180 of these a year hold the inductive switches that tell a rail car where the track's end zones begin. If a switch loses sight of its steel strip on the floor, the car stops or may only creep, so the height has to stay true.

Datums are the end beam's underside and outer face; the beam is 80 mm wide. The switch stands upright with its face down. Its M18 × 1 barrel is clamped by a nut, 24 mm across flats, that must go on from above. The axis lies 112 mm in from the beam's outer face, and the bezel seats 121 mm below the underside. That leaves 4 mm to the strip; the switch is sure up to 6.5 mm.

M6 threads in the underside lie 24 and 52 mm from the outer face. Neighbours leave 50 mm either side of the axis.

The switch hangs 32 mm behind the beam and far below it, so the bracket is a strip bent twice: a flange under the beam, an upright and a foot. The upright drops just past the beam's inner edge. The foot then lies in the open behind it, and the nut can be dropped onto the barrel from above.

Only 2.5 mm of gap is in reserve, and a shaking foot would use it up. That speaks for 5 mm S235 rather than thin sheet. The strip is 45 mm wide, laser cut, and within the 50 mm allowed on each side.

Two 6.6 mm holes in line along the flange take the M6 screws and keep the foot from nodding. The 18.5 mm hole for the barrel lies 27 mm from the upright's face, which leaves 13 mm beside the nut's corners.

The model, in CadQuery:

```python
"""Switch bracket."""

import cadquery as cq

CLEAR = {4: 4.5, 5: 5.5, 6: 6.6, 8: 9, 10: 11, 12: 13.5, 14: 16, 16: 18}  # clearance holes
SENSOR_HOLE = 18.5
FRAME_Z = 175
BEAM = (80, 80, 6, 9)
BRACKET_T = 5
SWITCH_W = 45
SWITCH_LOW = 54
SWITCH_SCREWS, SWITCH_OUT = [(0, 24), (0, 52)], 112


def near(y, z):
    return cq.selectors.NearestToPointSelector((0, y, z))


def make_switch_bracket():
    t = BRACKET_T
    face, low = BEAM[0], SWITCH_LOW - FRAME_Z
    end = SWITCH_OUT + 22

    # A bent sheet's section, with the sheet's thickness as the inside radius
    bracket = (
        cq.Workplane("YZ")
        .polyline([
            (8, -t), (face, -t), (face, low), (end, low),
            (end, low + t), (face + t, low + t), (face + t, 0), (8, 0),
        ])
        .close()
        .extrude(SWITCH_W / 2, both=True)
        .edges(near(face, -t) + near(face + t, low + t))
        .fillet(t)
        .edges(near(face + t, 0) + near(face, low))
        .fillet(2 * t)
    )

    screws = cq.Workplane("XY").pushPoints(SWITCH_SCREWS).circle(CLEAR[6] / 2).extrude(-t)
    sensor = cq.Workplane("XY", origin=(0, SWITCH_OUT, low)).circle(SENSOR_HOLE / 2).extrude(t)
    return bracket.cut(screws).cut(sensor)


result = make_switch_bracket()
```
